The end wall of a control cabinet closes a folded steel shell of 2 mm sheet, a 3 mm front panel and a sloping desk, all welded to it. From the cabinet's lower front corner, with x to the rear and z up, their outer faces run through these points in mm: (0, 0), (223, 0), (223, 385), (41, 385), (41, 472), (-19, 456), (-19, 397), (0, 397). The wall must also offer three spare entries for M16 cable glands, whose nuts are 22 mm across flats, low down and towards the front. It carries only its share of the cabinet's stiffness, in a dry hall. Twenty are made a year.

Since the shell, front and desk set the outline, I let the wall cover their edges and follow their outer faces. The weld then runs round the outside corner, where it can be dressed before coating. The sheet is DC01, 2 mm like the shell, so both sides of the seam heat alike. It is laser-cut and stays flat, with 2 mm radii at the corners.

The three spare entries are 16.5 mm holes at (21, 61), (49, 61) and (35, 33). A gland nut measures 25.4 mm over its corners. The upper two holes are 28 mm apart and the third is 31 mm from each, so all three nuts can be turned. The foremost nut stays about 5 mm clear of the front panel's inner face. The laser cuts the holes with the outline, so they cost almost nothing.

The part in FreeCAD (millimetres):

```python
"""Cabinet near end."""

from math import radians, tan

import FreeCAD as App
import Part
from FreeCAD import Vector

Y = Vector(0, 1, 0)


class Span:
    """The room that a piece takes in the machine. The piece's origin is its middle."""

    def __init__(self, xs, ys, zs):
        (self.x0, self.x1), (self.y0, self.y1), (self.z0, self.z1) = sorted(xs), sorted(ys), sorted(zs)
        self.x, self.y, self.z = sum(xs) / 2, sum(ys) / 2, sum(zs) / 2
        self.dx = self.x1 - self.x0
        self.at = Vector(self.x, self.y, self.z)


BASE = Span((-280, 300), (332, 1470), (130, 598))
CABINET, CABINET_SHEET = Span((-503, BASE.x0), (120, 930), (325, 710)), 2
INSIDE_Y = (CABINET.y0 + CABINET_SHEET, CABINET.y1 - CABINET_SHEET)
DESK, DESK_SLOPE = Span((-522, -462), INSIDE_Y, (722, 797)), 15
DESK_LOW = DESK.z1 - DESK.dx * tan(radians(DESK_SLOPE))
CABINET_END = Span((DESK.x0, CABINET.x1), (CABINET.y0, INSIDE_Y[0]), (CABINET.z0, DESK.z1))
GLAND_HOLE = 16.5
SPARE_HOLES = [(-482, 386), (-454, 386), (-468, 358)]


def bore(shape, point, way, d, depth):
    """A hole from a point of the machine along way."""
    return shape.cut(Part.makeCylinder(d / 2, depth, point, way))


def plate(y, thick, points, corner):
    """A flat piece that follows an outline in the machine's coordinates."""
    corners = [Vector(x, y, z) for x, z in points]
    sheet = Part.Face(Part.makePolygon(corners + corners[:1])).extrude(Y * thick)
    return sheet.makeFillet(corner, [e for e in sheet.Edges if e.BoundBox.YLength > thick / 2])


holes = SPARE_HOLES

c, d = CABINET, DESK
end = plate(c.y0, CABINET_SHEET, [(c.x0, c.z0), (c.x1, c.z0), (c.x1, c.z1), (d.x1, c.z1), (d.x1, d.z1), (d.x0, DESK_LOW), (d.x0, d.z0), (c.x0, d.z0)], 2)
for x, z in holes:
    end = bore(end, Vector(x, c.y0, z), Y, GLAND_HOLE, CABINET_SHEET)

result = end.translated(CABINET_END.at * -1)
Part.show(result)
```
